- One half of a welded 50 litre tank. It closes the top and both ends of a tub and holds the tank down. One tank takes diesel, the other hydraulic oil.
- Datum: tank centre, on top of the two bearers it stands on.
- Tub: 420 wide and 394 long; its underside is at 12 and its sides reach up to 327.
- Bearers run lengthwise at ±185, 70 wide, with M10 threads at ±218 lengthwise.
- A 60 filler neck is welded in at the centre of the top.
- Two 20 tubes enter one end, 60 either side of centre and 295 up.
- The oil tank is lowered through a hatch opening 440 wide, and its screws are reached through it.
- Vehicle shocks, damp bilge. Two a year.

At two a year I want few seams and no separate brackets. So top, both ends and the feet are one strip of 3 mm 5052 aluminium, laser-cut and folded four times with 4 inside radii. This alloy folds and welds well, and stands diesel, oil and damp.

The ends' inner faces are 394 apart and close the tub. The strip is 428 wide, 4 more than the tub on each side. That ledge takes a fillet weld all round from outside, and still passes the 440 hatch with 6 to spare each side.

At the bottom the ends turn outward into 36 mm feet. Their 11 mm holes lie at ±218 and ±185, over the bearers' M10 threads and inside the hatch opening, so a key reaches them from above. The feet are folded first, while the strip is still flat.

Openings are 60.2 for the neck and 20.2 for the tubes, close fits for welding.

The part in build123d (millimetres):

```python
"""Tank top."""

import functools
from build123d import *

FIT_GAP = 0.1
BEARER_U = 185
TANK_L = 400
TANK_W = 420
TANK_H = 330
TANK_T = 3
TANK_BEND = 4
TANK_FOOT = 36
TANK_PORT_Y = 60
TANK_PORT_Z = 295
FILLER_D = 60
DIP_D = 20


def shape_of(points, plane=Plane.XY):
    """A sketch through corners (x, y), or (x, y, radius) where the corner is round."""
    with BuildSketch() as sketch:
        Polygon(*[p[:2] for p in points], align=None)
        for x, y, radius in (p for p in points if len(p) == 3):
            fillet(sketch.vertices().sort_by_distance((x, y, 0))[0], radius)
    return plane * sketch.sketch


def shifted(line, by):
    """An open line moved to its left."""
    ways = [Vector(b[0] - a[0], b[1] - a[1]).normalized() for a, b in zip(line, line[1:])]
    lefts = [Vector(-w.Y, w.X) for w in ways]
    moves = [(a + b) * (by / (1 + a.dot(b))) for a, b in zip([lefts[0], *lefts], [*lefts, lefts[-1]])]
    return [(p[0] + m.X, p[1] + m.Y) for p, m in zip(line, moves)]


def folded(line, t, bend, plane=Plane.XY):
    """The section of sheet that lies to the left of a line, with one inside radius at every bend."""
    other = shifted(line, t)
    left = [(b[0] - a[0]) * (c[1] - b[1]) > (b[1] - a[1]) * (c[0] - b[0]) for a, b, c in zip(line, line[1:], line[2:])]
    near = [(*p, bend + t * turn) for p, turn in zip(line[1:], left)]
    far = [(*p, bend + t * (not turn)) for p, turn in zip(other[1:], left)]
    return shape_of([line[0], *near, line[-1], other[-1], *far[::-1], other[0]], plane)


def dots(points, d, plane=Plane.XY):
    """A sketch of equal circles."""
    with BuildSketch() as sketch:
        with Locations(*[tuple(p) for p in points]):
            Circle(d / 2)
    return plane * sketch.sketch


TANK_FEET = [(a * (TANK_L + TANK_FOOT) / 2, b * BEARER_U) for a in (-1, 1) for b in (-1, 1)]
TANK_PORTS = [(-TANK_PORT_Y, TANK_PORT_Z), (TANK_PORT_Y, TANK_PORT_Z)]


@functools.cache
def make_tank_top():
    """Top, ends and feet."""
    end, toe = TANK_L / 2 - TANK_T, TANK_L / 2 + TANK_FOOT
    with BuildPart() as top:
        line = [(-toe, 0), (-end, 0), (-end, TANK_H - TANK_T), (end, TANK_H - TANK_T), (end, 0), (toe, 0)]
        extrude(folded(line, TANK_T, TANK_BEND, Plane.XZ), TANK_W / 2 + 4, both=True)
        extrude(dots(TANK_FEET, 11), TANK_T, mode=Mode.SUBTRACT)
        extrude(dots([(0, 0)], FILLER_D + 2 * FIT_GAP), TANK_H, mode=Mode.SUBTRACT)
        extrude(dots(TANK_PORTS, DIP_D + 2 * FIT_GAP, Plane.YZ), TANK_L, mode=Mode.SUBTRACT)
    return top.part


result = make_tank_top()
```
